This wheel takes the drive from a servo's motor and passes it to a small steel pinion on the same axis. It turns at 10,000 rpm and carries 15 mN m at stall, greased.

Take the floor of its well as z 0; the well is 8.2 mm across. A fixed boss, 3.6 mm across, rises from the floor on the axis to z 1.15, and the steel pinion stands on it. That pinion must be fixed to the wheel. Its lowest 0.5 mm has 8 stub teeth, module 0.3, 20°, shift 0.6, thinned by 0.01 mm and cut down to 2.6 mm across. The brass motor pinion has 7 teeth, module 0.3, 20°, shift 0.55, tip 2.9 mm. It stands 4.80 mm away, from z 0 to 0.7. On the motor's side another wheel passes overhead, its underside at z 1.85. The mesh wants 0.08 mm of backlash, of which the motor pinion gives 0.02. Make 20,000 a year.

The teeth have to mesh low, beside the motor pinion, while the steel pinion starts higher, on top of the boss. A flat wheel can't do both, so this one is dished: a recess 4 mm across and 1.05 mm deep clears the boss's side by 0.2 mm all round, and a 0.45 mm web above it takes the pinion. The hub is 5.2 mm across and stays 0.2 mm under the wheel overhead. With a recess just 1 mm deep, the web's underside would lie at z 1.15, level with the pinion's end, and aluminium would rub on the boss at 10,000 rpm. The extra 0.05 mm puts it at z 1.2, and the pinion's end stands out below it by that much, so only the steel pinion touches the boss.

At 4.80 mm centres the wheel has 25 teeth with a shift of -0.55, 7.77 mm over the tips. The face is 0.55 mm. The tooth load is only about 4 N, so 7075-T6 will do, and its low inertia helps at this speed.

It is turned, broached and hobbed. The socket copies the pinion's stub teeth, 0.02 mm tight on flanks and tips, so teeth as well as friction carry the torque. The teeth are thinned by 0.06 mm for backlash.

The model, in build123d:

```python
"""First wheel. Its z 0 is the underside of the teeth, which runs 0.15 mm above the well's floor."""

import math
from collections import namedtuple
from build123d import *

CASE_H = 27.6
MODULE = 0.3
PRESSURE_ANGLE, ROOT_R = 20, 0.1
Gear = namedtuple("Gear", "teeth shift tip_d backlash")  # backlash: this gear's share, taken off its teeth


def full_depth(teeth, shift, backlash):
    return Gear(teeth, shift, MODULE * (teeth + 2 + 2 * shift), backlash)


def involute(angle):
    return math.tan(angle) - angle


FIRST_WHEEL = full_depth(25, -0.55, 0.06)
PINION = Gear(8, 0.6, 3.25, 0.01)
COLLAR_D = 2.6
COLLAR_PRESS = 0.02
TOOTH_EDGE = 0.1
TIP_OVERRUN = 0.03  # the tooth form runs past the blank, whose turned face is the tip
FIRST_FACE = 0.55
DISH_D = 4
DISH_DEPTH = 1.05  # the pinion's end stands out 0.05 below the web, which so clears the boss
HUB_D = 5.2
HUB_WEB = 0.45


def polar(radius, angle):
    return radius * math.cos(angle), radius * math.sin(angle)


def flank(gear):
    """One flank, as radius and angle from the tooth's middle: three points of the root fillet, then the involute."""
    pressure = math.radians(PRESSURE_ANGLE)
    pitch = MODULE * gear.teeth / 2
    base, root, tip = pitch * math.cos(pressure), pitch - MODULE * (1.25 - gear.shift), gear.tip_d / 2
    thick = MODULE * (math.pi / 2 + 2 * gear.shift * math.tan(pressure)) - gear.backlash
    radii = [root + ROOT_R + (tip - root - ROOT_R) * k / 6 for k in range(7)]
    side = [(r, thick / (2 * pitch) + involute(pressure) - involute(math.acos(min(1, base / r)))) for r in radii]
    return [(root + rise * ROOT_R, side[0][1] + spread * ROOT_R / root) for rise, spread in ((0, 0.9), (0.3, 0.27))] + side


def socket(gear, collar_d):
    """The stub teeth of that pinion's collar, as they are broached in its wheel."""
    return gear._replace(tip_d=collar_d - COLLAR_PRESS, backlash=gear.backlash + COLLAR_PRESS)


def toothed(teeth, side):
    """The outline of a gear with that flank; the first tooth points along +x."""
    (root, foot), (tip, crest), step = side[0], side[-1], 2 * math.pi / teeth
    with BuildSketch() as outline:
        with BuildLine():
            for middle in (k * step for k in range(teeth)):
                for hand in (-1, 1):
                    points = [polar(r, middle + hand * a) for r, a in side]
                    if len(points) == 2:
                        Line(points)
                    else:
                        ThreePointArc(points[:3])
                        Spline(points[2:])
                ThreePointArc(polar(tip, middle - crest), polar(tip, middle), polar(tip, middle + crest))
                ThreePointArc(polar(root, middle + foot), polar(root, middle + step / 2), polar(root, middle + step - foot))
        make_face()
    return outline.sketch


SOCKET = socket(PINION, COLLAR_D)


def hobbed(blank, gear):
    """A blank, turned to that outline of radii and heights, with its teeth cut."""
    with BuildPart() as part:
        with BuildSketch(Plane.XZ):
            Polygon(blank, align=None)
        revolve(axis=Axis.Z)
        teeth = toothed(gear.teeth, flank(gear._replace(tip_d=gear.tip_d + TIP_OVERRUN)))
        extrude(teeth, amount=max(z for _, z in blank), mode=Mode.INTERSECT)
    return part.part


def wheel(gear, face, bore, hub=()):
    """The lower ends of the teeth have a lead-in. hub: the outline from the top of the teeth round to their underside."""
    tip = gear.tip_d / 2
    with BuildPart() as part:
        add(hobbed([(tip - TOOTH_EDGE, 0), (tip, TOOTH_EDGE), (tip, face), *(hub or [(0, face), (0, 0)])], gear))
        extrude(toothed(bore.teeth, flank(bore)), amount=CASE_H, mode=Mode.SUBTRACT)
    return part.part


top = DISH_DEPTH + HUB_WEB
dish = [(HUB_D / 2, FIRST_FACE), (HUB_D / 2, top), (0, top), (0, DISH_DEPTH), (DISH_D / 2, DISH_DEPTH), (DISH_D / 2, 0)]

result = wheel(FIRST_WHEEL, FIRST_FACE, SOCKET, dish)
```
